Please design the straight middle section of a robot arm's lower link.

Each end takes a spigot, 19.7 × 44.7 mm with 5.5 mm corners and 40 mm long, up to its shoulder. The two shoulders stand 220 mm apart. The spigots have M6 threads in their narrow faces, on the centreline, at 10 and 30 mm from each shoulder.

A gas spring, 15 mm thick, runs along each broad side, centred 21 mm from the link's middle plane. Nothing may touch it.

Bending in the deep direction reaches 204 N m when the shoulder stalls, and 155 N m with the rated load stretched out. The turret can bend the link sideways with 100 N m. It works in rain and dust, and teams want to swap a bent one themselves. Annual need: 40.

The springs leave 27 mm, and the spigots fill about 20 × 45. A flat tube of 25 × 50 × 2.5 mm fits between, with 1 mm of air to each spring.

It is drawn 6061-T6 stock, sawn to 220 mm and cross-drilled. A spare is therefore a saw cut and eight holes. Each hole is 6.6 mm, to clear an M6 screw.

The holes lie in the narrow sides, where bending stress is highest, so that is the section to check. With the rounded corners and two holes taken off, its modulus is about 2,900 mm³: 204,000 / 2,900 = 70 MPa, and 53 with the rated load. The alloy yields at about 240. Sideways the holes lie near the neutral axis, and 100 N m give about 41 MPa. Both peaks together reach 97 at the corners.

Screws on the narrow sides also keep their heads away from the springs.

CAD program (build123d, mm):

```python
"""Lower tube."""

import math
from build123d import *

CLEAR = {2: 2.4, 2.5: 2.9, 3: 3.4, 4: 4.5, 5: 5.5, 6: 6.6, 8: 9}
BOX_W = 25
BOX_H = 50
BOX_WALL = 2.5
BOX_R = 8
BOX_FROM = 64
BOX_TO = 284
SPIGOT_SCREWS = (10, 30)
TOP = Plane.XY
FRONT = Plane.XZ
CENTRE = ((0, 0),)
CUT = Mode.SUBTRACT


def rect(u0, u1, v0, v1, r=0, grow=0):
    return [(u, v, r) for u, v in ((u0 - grow, v0 - grow), (u1 + grow, v0 - grow), (u1 + grow, v1 + grow), (u0 - grow, v1 + grow))]


def outline(corners):
    """A sketch through corners (u, v), or (u, v, radius) where they are rounded."""
    points, ends = [Vector(*c[:2]) for c in corners], []
    for k, (corner, p) in enumerate(zip(corners, points)):
        r = corner[2] if len(corner) > 2 else 0
        back, on = (points[k - 1] - p).normalized(), (points[(k + 1) % len(points)] - p).normalized()
        half = math.radians(back.get_angle(on)) / 2
        ends.append((p + back * r / math.tan(half), p + (back + on).normalized() * (r / math.sin(half) - r), p + on * r / math.tan(half)) if r else (p,))
    with BuildSketch() as sketch:
        with BuildLine():
            for last, this in zip(ends[-1:] + ends, ends):
                if (last[-1] - this[0]).length > 1e-6:
                    Line(last[-1], this[0])
                if len(this) > 1:
                    ThreePointArc(*this)
        make_face()
    return sketch.sketch


def pad(shape, a, b, on=TOP, mode=Mode.ADD):
    sketch = outline(shape) if isinstance(shape, list) else shape
    extrude(on.offset(a) * sketch, amount=b - a, dir=on.z_dir, mode=mode)


def pocket(shape, a, b, on=TOP):
    pad(shape, a, b, on, CUT)


def boss(d, a, b, at=CENTRE, on=TOP, mode=Mode.ADD):
    with Locations(*[Location(on) * Pos(u, v, (a + b) / 2) for u, v in at]):
        Cylinder(d / 2, abs(b - a), mode=mode)


def bore(d, a, b, at=CENTRE, on=TOP):
    boss(d, a, b, at, on, CUT)


length = BOX_TO - BOX_FROM
section = (-BOX_W / 2, BOX_W / 2, -BOX_H / 2, BOX_H / 2)
with BuildPart() as tube:
    pad(rect(*section, BOX_R), 0, length)
    pocket(rect(*section, BOX_R - BOX_WALL, -BOX_WALL), 0, length)
    bore(CLEAR[6], -BOX_H, BOX_H, [(0, z) for at in SPIGOT_SCREWS for z in (at, length - at)], FRONT)

result = tube.part
```
